This is the outer body of a removable 2U appliance bezel; 4,000 a year. Datum: centre of its back plane, which meets the chassis; x along, y across, seen from behind, in mm.

- Height at most 88.1; handles 430.3 to 431 apart.
- Left handle: pockets at y ±24, 9.4 wide, 5 deep, 7 to 10 ahead of the datum.
- Right handle: recesses at y ±24, 11 wide, 3 deep, 1 to 7.3 ahead.
- Fits and releases by hand, without tools, at 40 N or less.
- Seats a 1 mm steel vent panel 15.5 ahead, x -169.5 to 198, near edge y -40.5. Its 2.5 mm screws sit at (-160,-18), (-160,24), (-106,24), (-43,34.5), (35,34.5), (128,34.5), (190.5,17.5), (190.5,-34).
- The panel's flange fills the near wall from x -102 to 80.
- The panel's far edge turns back at y 40.6, to 9 ahead. Wall ribs pass it in 4 mm notches from y 33.5 at x -124.8, -83.2, 0, 83.2 and 163, and in 3 mm slots from y 35.5, up to 11.5 ahead, at x ±20.8, ±62.4 and ±104.
- Leaves room for a 343 x 84 oval trim centred at (18.5,-12), leaning 3°, whose ends reach x -124 and 113 in the near wall. Its gate stub, 6 wide, reaches y 31.6 at x 58, 15.5 to 17 ahead.
- Silver face; 40 N press at the right end.

Tool-free release and many seats in one body point to a moulding. I choose flame-retardant PC-ABS, sprayed silver, with 2.4 mm walls and 1.4 mm ribs.

Two fixed tabs, 3.5 mm long, enter the left pockets and act as a hinge. At the right, slots free two fingers with barbs standing 2 mm out. At the tightest handles they bend 1.7 mm. Tapering them from 1.4 to 1 mm keeps the root strain below 1.5 × 1.4 × 1.7 / 13.8² = 1.9%; the full wall would reach 3.2%. The barbs' backs slope at 65 degrees, so a pull cams them free.

Tabs and barbs stand outside the end walls, so a two-plate mould can part at them without slides.

Ribs and cored bosses end on one plane to seat the panel. Beside the flange gap, where no screw fits, two lips sloped at 15 degrees wedge the panel's edge down. A 1 mm gap follows the trim's oval at the panel.

The model, in FreeCAD:

```python
"""Frame, lying on its face: z runs from the show face at 0 to the back plane, the brief's datum, at 23. The grille is the brief's vent panel."""

import math
import FreeCAD as App
import Part
from FreeCAD import Vector

length, height, depth = 430, 88, 23
wall, corner_r, edge_r, inside_r = 2.4, 2.3, 1.4, 0.6
draft, oval_draft, fine_draft, shut_off = 2, 1, 0.6, 3
deck = 7.5  # top of the ribs, rim and bosses, on which the grille lies
gap_x, gap_lean = (-102.5, 80.5), 9  # the gap in the near wall, at the deck
step_x = (-124.5, 113.5)
seam = 0.3
nose_y = -41.7
lip_y, lip_top, lip_angle = -39, 10.3, 15  # the lips that wedge the grille's near edge
hook_end_top, mid_wall_t = 15.5, 1.8
tab_y, tab_w, tab_t, tab_r = 24, 9, 2, 0.8  # the catches lie opposite the tabs
tab_reach, barb = 3.5, 2  # beyond the frame's length: 2.5 and 1 still engage at the most end play
slot_w, slot_floor, slot_r = 3.3, 3.2, 0.55
catch_top = 21
catch_tip_t, catch_root_t, catch_root_r = 1, 1.4, 0.8
barb_z, barb_land, release_angle = 17, 0.3, 65
rib_root, rib_pitch = 1.4, 20.8
bay_x, pocket_rib_x = (-171.5, 200), -193.5
long_rib_y, edge_rib_y = (25, 2.5, -20), 34.5
catch_gusset_y, catch_rib_y = (32.7, 15, -32.7), -9.5
tall_rib_x = [k * rib_pitch for k in (-6, -4, 0, 4)] + [163]
short_rib_x = [k * rib_pitch for k in (-5, -3, -1, 1, 3, 5)]
wall_rib_foot, tall_rib_tip, short_rib_tip = 37, (40.4, 20.5), (39.4, 10.5)  # y at the deck; y and z of the tips
gusset_foot, gusset_tip = 208, (212, 15)  # x at the deck; x and z of the tip
oval_at, oval_lean = (18.5, -12), 3
outer = (171.5, 42)
window_gap, rim_t = 1, 1.3
gate_x = 58
gate_w = 6
gate_h = 1.5
sheet = 1
grille_near = -40.5
boss_d, pilot_d, pilot_floor, pilot_lead = 5.4, 2.05, 1.8, 0.3
screw_at = [(-160, -18), (-160, 24), (-106, 24), (-43, edge_rib_y), (35, edge_rib_y), (128, edge_rib_y), (190.5, 17.5)]
screw_at += [(190.5, -34)]  # behind the near wall
slope, oval_slope, fine_slope, gap_slope, shut_slope = (math.tan(math.radians(angle)) for angle in (draft, oval_draft, fine_draft, gap_lean, shut_off))
end_x, side_y = (length - wall) / 2, (height - wall) / 2  # inside the walls, where the ribs end
catch_x = (length / 2 - 5, length / 2 + 2.5)  # either side of the catches
catch_y = [(y - (tab_w + slot_w) / 2, y + (tab_w + slot_w) / 2) for y in (tab_y, -tab_y)]  # from slot to slot
sheet_top = deck + sheet
oval_place = App.Placement(Vector(*oval_at, 0), App.Rotation(Vector(0, 0, 1), oval_lean))


def outside(size, z):
    """Half the frame's length or height at z, between its drafted outer faces."""
    return size / 2 - (depth - z) * slope


def block(*levels):
    """A ruled solid through rectangles (x0, x1, y0, y1, z)."""
    (a0, a1, b0, b1, low), (c0, c1, d0, d1, high) = sorted(levels, key=lambda level: level[4])
    # A wedge tapers along y, so it is stood up
    wedge = Part.makeWedge(a0, low, -b1, -d1, c0, a1, high, -b0, -d0, c1)
    return wedge.rotated(Vector(0, 0, 0), Vector(1, 0, 0), 90)


def drafted(x0, x1, y0, y1, z0, z1, angle=0):
    """A block on the rectangle at z0, whose sides lean in by angle toward z1."""
    s = abs(z1 - z0) * math.tan(math.radians(angle))
    return block((x0, x1, y0, y1, z0), (x0 + s, x1 - s, y0 + s, y1 - s, z1))


def rounded(x, y, size_x, size_y, r, top, thickness):
    """A drafted plate centred on x and y, with round corners of radius r at its top."""
    s, z = thickness * slope, top - thickness
    hx, hy = size_x / 2, size_y / 2
    cx, cy = hx - r, hy - r
    plate = block((x - hx + s, x + hx - s, y - cy, y + cy, z), (x - hx, x + hx, y - cy, y + cy, top))
    parts = [block((x - cx, x + cx, y - hy + s, y + hy - s, z), (x - cx, x + cx, y - hy, y + hy, top))]
    for angle, i, j in ((0, 1, 1), (90, -1, 1), (180, -1, -1), (270, 1, -1)):
        at = Vector(x + i * cx, y + j * cy, z)
        corner = Part.makeCone(r - s, r, thickness, at, Vector(0, 0, 1), 90)
        parts.append(corner.rotated(at, Vector(0, 0, 1), angle))
    return plate.fuse(parts).removeSplitter()


def oval(*levels):
    """A ruled solid through ellipses (half axes, growth, z) about the window's centre."""
    wires = [Part.Wire(Part.Ellipse(Vector(0, 0, z), a + g, b + g).toShape()) for (a, b), g, z in levels]
    solid = Part.makeLoft(wires, True, True)
    solid.Placement = oval_place
    return solid


def slit(x0, x1, y0, y1, top, floor, r):
    """A tapered slit from the back, with a rounded floor."""
    cut = drafted(x0, x1, y0, y1, top, floor, shut_off)
    return cut.makeFillet(r, [e for e in cut.Edges if e.BoundBox.ZMax < floor + 0.01 and e.BoundBox.YLength < 0.01])


def pilot(x, y):
    """The cored hole for a screw, with its lead-in."""
    r = pilot_d / 2
    lead_z = deck - pilot_lead
    hole = Part.makeCone(r - (deck - pilot_floor) * fine_slope, r, lead_z - pilot_floor, Vector(x, y, pilot_floor))
    return hole.fuse(Part.makeCone(r, r + pilot_lead, pilot_lead, Vector(x, y, lead_z)))


def rib(along, at, *levels):
    """A drafted rib along "x" or "y", through levels (from, to, z)."""
    rows = []
    for p, q, z in levels:
        t = rib_root / 2 - (z - wall) * fine_slope
        rows.append((p, q, at - t, at + t, z) if along == "x" else (at - t, at + t, p, q, z))
    return block(*rows)


def floor_rib(along, at, start, end):
    s = (deck - wall) * fine_slope
    return rib(along, at, (start - s, end + s, wall), (start, end, deck))


def gusset(along, at, side, foot, tip):
    """A rib that rises from the deck up the wall on that side."""
    end = side * (end_x if along == "x" else side_y)
    return rib(along, at, (*sorted((side * foot, end)), deck), (*sorted((side * tip[0], end)), tip[1]))


def frame_ribs():
    ribs = [floor_rib("y", x, -side_y, side_y) for x in (pocket_rib_x, *bay_x)]
    ribs += [floor_rib("y", x, 0, side_y) for x in tall_rib_x + short_rib_x]
    ribs += [floor_rib("x", y, -end_x, bay_x[1]) for y in long_rib_y[1:]]
    ribs += [floor_rib("x", y, bay_x[1], end_x) for y in (*catch_gusset_y, catch_rib_y)]
    # The two ribs that would graze the window's rim end at a cross rib on either side of it
    ribs += [floor_rib("x", long_rib_y[0], *span) for span in ((-end_x, short_rib_x[1]), (tall_rib_x[-1], bay_x[1]))]
    ribs += [floor_rib("x", edge_rib_y, *span) for span in ((bay_x[0], screw_at[3][0]), tall_rib_x[-2:])]
    ribs += [floor_rib("y", x, y, side_y) for x, y in screw_at if y == edge_rib_y]  # ties of the bosses
    ribs += [floor_rib("x", y, x, bay_x[1]) for x, y in screw_at if x > tall_rib_x[-1]]  # ties of the bosses
    ribs += [gusset("y", x, 1, wall_rib_foot, tall_rib_tip) for x in (*tall_rib_x, *bay_x)]
    ribs += [gusset("y", x, 1, wall_rib_foot, short_rib_tip) for x in short_rib_x]
    ribs += [gusset("y", x, -1, wall_rib_foot, tall_rib_tip) for x in bay_x]  # on the near wall
    ribs += [gusset("x", y, -1, gusset_foot, gusset_tip) for y in long_rib_y]
    ribs += [gusset("x", y, 1, gusset_foot, gusset_tip) for y in catch_gusset_y]
    return ribs


def end_reliefs():
    """What is taken out of the end walls from the back: the low hook end, and the tops and slots of the catches."""
    cuts = [drafted(-length / 2 - 10, -length / 2 + 10, wall - height / 2, height / 2 - wall, depth, hook_end_top, shut_off)]
    cuts += [drafted(*catch_x, *span, depth, catch_top, shut_off) for span in catch_y]
    return cuts + [slit(*catch_x, y - slot_w / 2, y + slot_w / 2, depth, slot_floor, slot_r) for span in catch_y for y in span]


def openings():
    """What is open toward the show face: the oval window, the steps and the gap in the near wall, and the room under its lips."""
    top, near = deck + seam, -height / 2 - 5
    flare, lean = (top + 1) * shut_slope, (depth - top) * gap_slope
    inside = lambda z: wall - outside(height, z)
    window = oval((outer, window_gap + (top + 1) * oval_slope, -1), (outer, window_gap, top))
    above = Part.makeBox(length, height, depth, Vector(-length / 2, -height / 2, 0))
    above = above.rotated(Vector(0, 0, 0), Vector(1, 0, 0), lip_angle).translated(Vector(0, grille_near, sheet_top))
    return [window.common(drafted(-length, length, nose_y, height, -2, depth, oval_draft)),
            block((step_x[0] - flare, step_x[1] + flare, near, inside(-1), -1), (*step_x, near, inside(top), top)),
            block((*gap_x, near, inside(top) + wall / 4, top), (gap_x[0] + lean, gap_x[1] - lean, near, inside(depth), depth)),
            drafted(*step_x, inside(top) - 0.15, lip_y + 1, deck, lip_top, shut_off).cut(above)]


def across(span, points):
    """A profile of (x, z) points, extruded over the span in y."""
    corners = [Vector(x, span[0], z) for x, z in points]
    return Part.Face(Part.makePolygon(corners + corners[:1])).extrude(Vector(0, span[1] - span[0], 0))


face = lambda z: outside(length, z)
frame = rounded(0, 0, length, height, corner_r, depth, depth)
frame = frame.makeFillet(edge_r, [e for e in frame.Edges if e.BoundBox.ZMax < 0.01])
room = drafted(wall - length / 2, length / 2 - wall, wall - height / 2, height / 2 - wall, depth, wall, draft)
frame = frame.cut(room.makeFillet(inside_r, [e for e in room.Edges if e.BoundBox.ZMin < depth - 1]))

# Catch end: a thinner middle wall above a ledge, and two tapered fingers that rise from the floor on a radius
mid_y = catch_y[0][0]
frame = frame.cut(block(*((gusset_foot, face(z) - mid_wall_t, -mid_y, mid_y, z) for z in (deck, depth))))
tip, back, land = length / 2 + barb, face(barb_z) - catch_tip_t / 2, barb_z - barb_land
root = land - (tip - face(land)) / math.tan(math.radians(release_angle))
for span in catch_y:
    behind = across(span, [(gusset_foot, wall), (face(wall) - catch_root_t, wall), (face(catch_top) - catch_tip_t, catch_top), (gusset_foot, catch_top)])
    foot_edges = [e for e in behind.Edges if e.BoundBox.ZMax < wall + 0.01 and e.BoundBox.XMin > gusset_foot + 1]
    behind = behind.makeFillet(catch_root_r, foot_edges)
    finger = across(span, [(back, root), (face(root), root), (tip, land), (tip, barb_z), (face(catch_top), catch_top), (back, catch_top)])
    frame = frame.cut(behind).fuse(finger)
frame = frame.cut(end_reliefs())

# Hook end: two fixed tabs
tab_l = tab_reach + wall / 2
tabs = [rounded(-length / 2 - tab_reach + tab_l / 2, y, tab_l, tab_w, tab_r, hook_end_top, tab_t) for y in (tab_y, -tab_y)]
frame = frame.fuse(tabs)

# Rim round the window, with a relief for the trim's gate
rim = oval((outer, window_gap + rim_t + (deck - 1) * oval_slope, 1), (outer, window_gap + rim_t, deck))
rim = rim.common(drafted(-end_x, end_x, -side_y, side_y, 0, depth))
rim = rim.cut(drafted(gate_x - gate_w / 2 - 1, gate_x + gate_w / 2 + 1, 0, side_y, deck, deck - gate_h - 1, shut_off))
frame = frame.fuse(rim)

# Lips either side of the gap: they wedge the grille's edge without play, and take a push on it
lips = [drafted(x0 + 1, x1 - 1, -side_y, lip_y, deck + sheet / 2, lip_top, draft) for x0, x1 in ((step_x[0], gap_x[0]), (gap_x[1], step_x[1]))]
frame = frame.fuse(lips)

# Ribs and screw bosses, without the small radii at their roots
frame = frame.fuse(frame_ribs())
boss_h = deck - wall
bosses = [Part.makeCone(boss_d / 2, boss_d / 2 - boss_h * fine_slope, boss_h, Vector(x, y, wall)) for x, y in screw_at]
frame = frame.fuse(bosses)
frame = frame.cut([pilot(x, y) for x, y in screw_at])
frame = frame.cut(openings())

result = frame
Part.show(result)
```
